A dosing needle, 3.2 mm in diameter, comes down through a deck and must connect tightly to a hose below it. Design the body that joins them. The deck is 1 mm sheet with a 14.2 hole; a PTFE washer, 24 x 14.2 x 1.5, lies on it, and its top is your datum. Below the deck there is room for a thin M14 x 1.5 nut. A guide nut for the needle screws in from above with M8 x 0.75, and its end stands at -6. It traps an O-ring 3 x 1.5 that seals the needle. The needle's tip stops at -14. The 4 mm hose has a 60° ferrule and a union nut M10 x 1. Formic acid and m-cresol pass through. The deck nut may pull with 2 kN. 120 a year.

A PTFE body would creep under the deck nut, so I turn it from 316 bar.

The flange is 24 wide, like the washer, and 3 thick. At 2 kN it presses the PTFE with about 7 MPa. A 14.1 spigot, 2.2 long, passes the washer and centres in the deck. Below it is an undercut, then M14 x 1.5 down to -13. The undercut leaves the thinnest pulled wall, 1.9 mm round the 8 mm bore: 59 mm², or 34 MPa.

The O-ring's seat is 5.8 in diameter, from -6 to -7.8. With the needle in, the gap is 1.3 mm, so the ring is squeezed by 13 %. Below it the bore is 3.4, a close guide that leaves little dead volume round the tip.

At -19 the hose's 4.1 socket begins. Its mouth opens into a 60° cone for the ferrule, inside the M10 x 1 thread. All bores share one axis, so all but two flats is turning work.

Those flats are on the flange: a round one would give a spanner no hold. At 2 kN and a friction of 0.15 the deck nut's thread turns the body with about 2.7 Nm, while the PTFE washer, at 0.1, holds it with only 2 Nm, so the body would spin with the nut. A spanner on the two milled flats, 22 across and over the flange's full 3 mm, holds it still; the washer's pressure stays at about 7 MPa.

The part in CadQuery (millimetres):

```python
"""Dock body."""

import math
import cadquery as cq

HOSE_D = 4
DOCK_END = -26
DOCK_SPIGOT = -2.2
DOCK_THREAD = (-4.7, -13)
SEAL_SEAT = 5.8
SEAL_Z = (-7.8, -6)
FLANGE_FLATS = 22  # across, for the spanner that holds the body while the deck nut is tightened


def tan(angle):
    return math.tan(math.radians(angle))


def turned(*points):
    """A section of (radius, z) revolved about z."""
    return cq.Workplane("XZ").polyline(points).close().revolve(360, (0, 0, 0), (0, 1, 0))


HOSE_SEAT, CONE_R = HOSE_D / 2 + 0.05, 3.6  # the hose's socket, and the mouth of the 60 degree cone that the ferrule seals in
CONE_H = (CONE_R - HOSE_SEAT) / tan(30)

part = turned(
    (4, 3), (11.5, 3), (12, 2.5), (12, 0), (7.05, 0), (7.05, DOCK_SPIGOT), (5.9, DOCK_SPIGOT), (5.9, DOCK_THREAD[0]), (7, DOCK_THREAD[0]), (7, DOCK_THREAD[1]), (6, -14),
    (4.2, -14), (4.2, -16), (5, -16), (5, DOCK_END + 0.7), (4.3, DOCK_END),
    (CONE_R, DOCK_END), (HOSE_SEAT, DOCK_END + CONE_H), (HOSE_SEAT, DOCK_END + 7), (1.7, DOCK_END + 7), (1.7, SEAL_Z[0]), (SEAL_SEAT / 2, SEAL_Z[0]), (SEAL_SEAT / 2, SEAL_Z[1]), (4, SEAL_Z[1]),
)

# the flats, over the flange's full height
flats = (
    cq.Workplane("XY", origin=(0, 0, 1.5))
    .pushPoints([(0, k * (FLANGE_FLATS / 2 + 2)) for k in (-1, 1)])
    .box(30, 4, 5)
)

result = part.cut(flats)
```
